Please design the outer shell of a car's rear muffler; 3,000 a year. Zero is the middle of the body, x right, y rear, z up. The finished body has 680 x 320 x 160 mm of room, and its end joints will add up to 5 mm all round. I want 16 litres or more inside, and the shell under 4 kg.

Caps of 1.5 mm sheet close both ends gas-tight, and the body should finish 610 long with them. Three baffles get pressed in from one end and will be made to your inside outline. A 55 mm inlet tube enters from the front at x = -132, its axis passing through y = -83, z = 0 and rising outwards at 24 degrees, with a curved plate, 86 x 74, welded round it. Expect pulses of 0.3 bar, hot gas, road salt, and water that gathers along the bottom of the chamber between x = -80 and 145.

Height is short and width is not, so the section is an oval, 276 x 136. Four tangent arcs, 55 radius at the noses and 326 at the crowns, wrap on a mandrel and leave no flat side to drum. Between the caps that gives nearly 18 litres.

I use 1.0 aluminised DC01 sheet, about 3.3 kg. At 1.5 it would pass 4 kg. A laser cuts the blank with its holes, and one butt weld closes it, low at the rear: clear of the inlet and above the standing water. Welded flush, it lets the baffles pass.

After the baffles are in, each end is only flanged outwards. The cap's flange seats on it, and a seamer rolls the two together into a double seam, instead of a weld all round. This turns the shell's flange back into the hook drawn here, with the cap's edge in the 1.5 gap under it. A hook closed beforehand would not let that edge in. The hooked shell is 607 long, and the caps bring it to 610.

The inlet port is 58, which leaves the tube 3 mm of play under its plate. A 3 mm drain sits on the lowest line at x = 50.

The part in CadQuery (millimetres):

```python
"""Shell. Along z, which runs to the right; x is the long axis of the oval and points to the rear, and y is up. Its butt seam lies low at the rear, above the condensate."""

from math import atan2, cos, radians, sin
import cadquery as cq


def crown(width, height, nose_r):
    """An oval of four tangent arcs: half the angle of a nose, in radians."""
    reach = width / 2 - nose_r
    radius = (reach**2 + (height / 2) ** 2 - nose_r**2) / (height - 2 * nose_r)
    return atan2(radius - height / 2, reach)


LENGTH, WIDTH, HEIGHT, NOSE_R = 610, 276, 136, 55
NOSE_Y = WIDTH / 2 - NOSE_R
SHELL_T = 1
CAP_T = 1.5
DRAIN_D, DRAIN_X = 3, 50  # condensate drain at the lowest line of the shell
SEAM_L = 9
HOOK_R, ROLL_R = (SHELL_T + CAP_T) / 2, SHELL_T + CAP_T
SEAM_CREST = ROLL_R + CAP_T / 2
HOOK_L = SEAM_L - SEAM_CREST - HOOK_R - CAP_T / 2
WRAP_L = LENGTH - 2 * SEAM_CREST
INLET_X, INLET_RISE = -132, 24
STUB_STOCK, STUB_TOP = 55, 61
PORT_D = STUB_STOCK + 3  # the shell's opening under the saddle


def oval(grow=0):
    """The shell's outside section, grown all round."""
    angle = crown(WIDTH, HEIGHT, NOSE_R)
    x = NOSE_Y + (NOSE_R + grow) * cos(angle)
    y = (NOSE_R + grow) * sin(angle)
    return (
        cq.Workplane("XY")
        .moveTo(x, y)
        .threePointArc((0, HEIGHT / 2 + grow), (-x, y))
        .threePointArc((-WIDTH / 2 - grow, 0), (-x, -y))
        .threePointArc((0, -HEIGHT / 2 - grow), (x, -y))
        .threePointArc((WIDTH / 2 + grow, 0), (x, y))
        .close()
    )


def rim():
    """The hook at the right end, its section carried round the oval from the joint of two arcs."""
    angle = crown(WIDTH, HEIGHT, NOSE_R)
    out_x, out_y = cos(angle), sin(angle)
    plane = cq.Plane(
        origin=(NOSE_Y + NOSE_R * out_x, NOSE_R * out_y, 0),
        xDir=(out_x, out_y, 0),
        normal=(out_y, -out_x, 0),
    )
    end = WRAP_L / 2
    middle = HOOK_R - SHELL_T / 2
    inner_r, outer_r = HOOK_R - SHELL_T / 2, HOOK_R + SHELL_T / 2
    return (
        cq.Workplane(plane)
        .moveTo(middle - outer_r, end)
        .threePointArc((middle, end + outer_r), (middle + outer_r, end))
        .lineTo(middle + outer_r, end - HOOK_L)
        .lineTo(middle + inner_r, end - HOOK_L)
        .lineTo(middle + inner_r, end)
        .threePointArc((middle, end + inner_r), (middle - inner_r, end))
        .close()
        .sweep(oval(), transition="transformed")
    )


def shell_holes():
    """What the inlet port and the drain take out of the shell."""
    rise = radians(INLET_RISE)
    port = (
        cq.Workplane(cq.Plane(origin=(-NOSE_Y, 0, INLET_X), xDir=(0, 0, 1), normal=(-cos(rise), sin(rise), 0)))
        .circle(PORT_D / 2)
        .extrude(STUB_TOP)
    )
    drain = cq.Workplane("XZ").moveTo(0, DRAIN_X).circle(DRAIN_D / 2).extrude(HEIGHT)
    return port, drain


wrap = oval().extrude(WRAP_L / 2, both=True).cut(oval(-SHELL_T).extrude(WRAP_L / 2, both=True))
hook = rim()
port, drain = shell_holes()

result = wrap.union(hook).union(hook.mirror("XY")).cut(port).cut(drain)
```
